A drone's arm folds at a joint, and a sleeve has to lock it straight by hand. Datum: the plane where the joint's two faces meet, with distances positive toward the rotor.

The inner half has an M36 x 1.5 outside thread from -26 to -17. From there to +18 both halves are 34 mm in diameter. At +18 the outer half ends in a shoulder, and a 30 mm tube continues. The sleeve must pull the two faces together. To fold, it slides out along the tube until it is clear of the 34 mm heads; the way is free up to +130.

In flight the joint carries up to 31 N m of bending, with vibration, and the sleeve must not work loose. A standard 30 x 1.5 O-ring may ride on the tube. Hands will be wet or gloved, and there is grit about. 1200 a year.

Gloved hands need grip, so the outside has 14 flutes, 1 mm deep. At 1200 a year I get them from a 6063-T6 extrusion of 41 mm, saw it, turn the outer end down to 36 mm, bevel the grip's ends, and turn and thread the inside. Hard anodising guards the thread against grit and wear.

The thread sits at the inner end. At the other end a lip with a 30.6 mm bore bears on the shoulder at +18, so turning the sleeve draws the faces together. Between them the bore is 34.4 mm and only covers the heads; a tight fit there would jam with dirt. A 2 mm taper leads it over them.

The thinnest ring is the thread's runout, 36.4 mm inside and 39 at the flutes' roots. There 31 N m makes about 22 MPa; the lip's 1.5 mm root sees some 20 MPa of shear.

The lip's bore has a 32.4 mm groove, 2 mm wide. Its O-ring rubs on the tube and keeps the sleeve from shaking loose.

CAD program (build123d, mm):

```python
"""Lock sleeve."""

from functools import cache
from build123d import *

TUBE_D = 30
HEAD_D = 34
FORK_HEAD = 26
TONGUE_HEAD = 18
LOCK_THREAD = 36
LOCK_THREAD_L = 9
SLEEVE_D = 41
SLEEVE_TAIL_D = 36
SLEEVE_GRIP_END = 19.5
SLEEVE_END = 30
TUBE_RING_GROOVE = (32.4, 2)
SLEEVE_RING_AT = 26  # middle of the groove for the O-ring that keeps the sleeve from shaking loose
FLUTES, FLUTE_R, FLUTE_DEPTH = 14, 3.5, 1
UP = (Align.CENTER, Align.CENTER, Align.MIN)
X = Vector(1, 0, 0)


def facing(at, along):
    return Plane(at, z_dir=along).location


def peg(at, along, d, length, mode=Mode.ADD):
    with Locations(facing(at, along)):
        Cylinder(d / 2, length, align=UP, mode=mode)


def bore(at, along, d, length):
    peg(at, along, d, length, Mode.SUBTRACT)


def turned(outline, axis=Axis.Z, mode=Mode.ADD):
    """Revolves an outline of (diameter, place along the axis)."""
    with BuildSketch(Plane.XZ) as half:
        Polygon(*[(d / 2, s) if axis == Axis.Z else (s, d / 2) for d, s in outline], align=None)
    revolve(half.sketch, axis, mode=mode)


SLEEVE_BORE, SLEEVE_LIP, SLEEVE_LEAD_IN = HEAD_D + 0.4, TUBE_D + 0.6, 2
SLEEVE_RELIEF = (LOCK_THREAD + 0.4, LOCK_THREAD_L + 1 - FORK_HEAD, 4)  # diameter, start, width
SLEEVE_NOSE = [(SLEEVE_D - 2.4, -FORK_HEAD), (SLEEVE_D, 2.5 - FORK_HEAD)]
SLEEVE_TAIL = [(SLEEVE_TAIL_D - 1.6, SLEEVE_END), (SLEEVE_TAIL_D, SLEEVE_END - 0.8), (SLEEVE_TAIL_D, SLEEVE_GRIP_END), (SLEEVE_D - 2.4, SLEEVE_GRIP_END), (SLEEVE_D, SLEEVE_GRIP_END - 2.5)]


@cache
def make_lock_sleeve():  # its thread and its lip are greased
    relief_d, relief_x, relief_w = SLEEVE_RELIEF
    with BuildPart() as sleeve:
        turned([*SLEEVE_NOSE, *SLEEVE_TAIL[::-1], (SLEEVE_LIP, SLEEVE_END), (SLEEVE_LIP, TONGUE_HEAD), (SLEEVE_BORE, TONGUE_HEAD), (SLEEVE_BORE, relief_x + relief_w + SLEEVE_LEAD_IN),
                (relief_d, relief_x + relief_w), (relief_d, relief_x), (LOCK_THREAD, relief_x), (LOCK_THREAD, -FORK_HEAD)], Axis.X)
        bore((SLEEVE_RING_AT - TUBE_RING_GROOVE[1] / 2, 0, 0), X, *TUBE_RING_GROOVE)
        with BuildSketch(Plane.YZ):
            with PolarLocations(SLEEVE_D / 2 - FLUTE_DEPTH + FLUTE_R, FLUTES):
                Circle(FLUTE_R)
        extrude(amount=SLEEVE_END, both=True, mode=Mode.SUBTRACT)
    return sleeve.part


result = make_lock_sleeve()
```
